Each end of a therapy machine's moving carriage is closed by a panel that patients and staff can touch; 400 are needed a year. It lies against a flat steel cheek and covers the edge of a 2 mm hood, whose outside is 23 mm in radius about two lines 53 mm either side of a 10 mm axle, at axle height. The hood's ends stop 20.9 mm below the axle. The axle passes through the panel, and a strut's bush turns on it, with a 16 mm flange 4.3 mm out from the cheek. Only the two panels stop the leg's frame from sliding sideways there. M4 threads in the cheek lie, from the axle, at (±53, 12) and (27, -9) mm, counted to the right and up as seen from outside. A fixed cover runs 24.6 mm below the axle, and the carriage may roll toward it by about 1.5 mm. The panel is wiped with disinfectant.

The panel carries only the leg's side push, which the bush's flange presses through it into the steel cheek. Even 100 N would be about 1 MPa under the flange, and ABS bears many times that. So it is routed from 4 mm black ABS sheet, with no mould. A laser would melt the edge, give off toxic fumes and leave stress that disinfectant can crack. Four millimetres leaves 0.3 mm to the turning bush.

Its outline follows the hood with a radius of 23.3 mm, so it hides the hood's edge all round. A full oval would reach 23.3 mm below the axle and leave only 1.3 mm over the fixed cover, less than the carriage's roll. A straight cut at 21 mm would leave 3.6 mm but cover the hood's ends by only 0.1 mm. The panel can shift by 0.3 mm in its screw holes, so it could then bare 0.2 mm of them. I cut it at 21.5 mm. The ends' lowest corners lie 9.8 mm beyond the 53 mm lines, where the panel's curve reaches 21.1 mm down and covers them by 0.2 mm. A panel that sits high can therefore still bare them by just under 0.1 mm, which is too little to matter. The cut leaves 3.1 mm over the fixed cover, or 2.8 mm if the panel sits low, still more than the roll.

The 4.6 mm screw holes allow for the cheek's tolerances, but they let the panel shift by 0.3 mm. A 10.5 mm axle hole would leave only 0.25 mm round the axle, and the panel could bear on it. The hole is therefore 11 mm, which leaves 0.5 mm and stays hidden behind the bush's flange. A cutter then rounds the outer edge to 1.5 mm, since hands and bedding brush past it.

The part in build123d (millimetres):

```python
"""Carriage side, seen from outside: the axle is at the origin, y is up, and the cheek lies at z = 0."""

from build123d import *

Z = Vector(0, 0, 1)
HOOD_HALF = 53
HOOD_R = 23
SIDE_T = 4
SIDE_EDGE = 1.5
AXLE_D = 10
SIDE_R, SIDE_SCREWS = HOOD_R + 0.3, ((-53, 12), (53, 12), (27, -9))
SIDE_DROP = 21.5  # hides the hood's ends to within 0.1 even if the panel sits 0.3 high in its screw holes


def carriage_side_flat():
    with BuildSketch() as flat:
        SlotCenterToCenter(2 * HOOD_HALF, 2 * SIDE_R)
        with Locations((0, -SIDE_DROP)):
            Rectangle(4 * HOOD_HALF, SIDE_R, align=(Align.CENTER, Align.MAX), mode=Mode.SUBTRACT)
        Circle(AXLE_D / 2 + 0.5, mode=Mode.SUBTRACT)  # more than the panel's shift, so that it can't bear on the axle
        with Locations(*SIDE_SCREWS):
            Circle(2.3, mode=Mode.SUBTRACT)
    return flat.sketch


with BuildPart() as part:
    extrude(carriage_side_flat(), SIDE_T, dir=Z)
    fillet(part.faces().sort_by(Axis.Z)[-1].outer_wire().edges(), SIDE_EDGE)

result = part.part
```
